- Joins two swing arms to a fixed block, so that an AGV's wheel can rise and fall. All distances are from the pin's middle.
- Block: two PTFE-lined bushes, 20 mm bore, from 7.3 to 28.8 mm on each side.
- Arms: 20 mm bores from 29 to 57 mm on each side. Each has a radial M6 thread at 43 mm, open to the rear.
- Motion: about 4°, back and forth, all day. It must take place in the bushes, not in the aluminium arms.
- Load: up to about 12 kN at one bush.
- No greasing; floor dust. It must be removable sideways.

Motion belongs in the bushes, so the pin must turn with the arms. A set screw in each arm bears on a flat, 10 mm long and about 1 mm deep, at ±43 mm. The flat also lets the pin come out past any burr.

The diameter is 19.96 mm, a running fit in the bushes and a slide fit in the arms. From a bush's middle to the arm's face is 11 mm, so 12 kN bends the pin to about 170 MPa. Shear is near 40 MPa. 42CrMo4 carries both, and induction hardening gives the lined bushes a hard running surface.

Circlip grooves start at ±57.2 mm, just outside the arms and beyond the bending. The ends run on to ±62 mm, with 1 mm lead chamfers for fitting. The pin is turned, then ground centreless, as it has no shoulder.

The model, in CadQuery:

```python
"""Hinge pin."""

import cadquery as cq

LEAD = 1
RUNNING_FIT = 0.04
ARM_IN = 29
ARM_T = 28
ARM_OUT = ARM_IN + ARM_T
PIVOT_D = 20
PIVOT_CLIP = (19, 1.2, 1.3)  # DIN 471 20: groove, ring, slot
PIVOT_END = ARM_OUT + 5
LOCK_FLAT = 1
LOCK_FLAT_W = 10
END_PLAY = 0.2  # from each arm's outer face to the circlip groove

PIVOT_PIN_D = PIVOT_D - RUNNING_FIT
PIVOT_GROOVE_Z, LOCK_Z, LOCK_X = ARM_OUT + END_PLAY, ARM_IN + ARM_T / 2, PIVOT_D / 2 - LOCK_FLAT

groove, _, slot = PIVOT_CLIP
pin = cq.Workplane("XY").cylinder(2 * PIVOT_END, PIVOT_PIN_D / 2).faces("|Z").edges().chamfer(LEAD)
for low in (PIVOT_GROOVE_Z, -PIVOT_GROOVE_Z - slot):
    pin = pin.cut(cq.Workplane("XY", origin=(0, 0, low)).circle(PIVOT_D / 2).circle(groove / 2).extrude(slot))
flats = (
    cq.Workplane("XY")
    .pushPoints([(LOCK_X, 0, -LOCK_Z), (LOCK_X, 0, LOCK_Z)])
    .box(PIVOT_D, PIVOT_D, LOCK_FLAT_W, centered=(False, True, True))
)

result = pin.cut(flats)
```
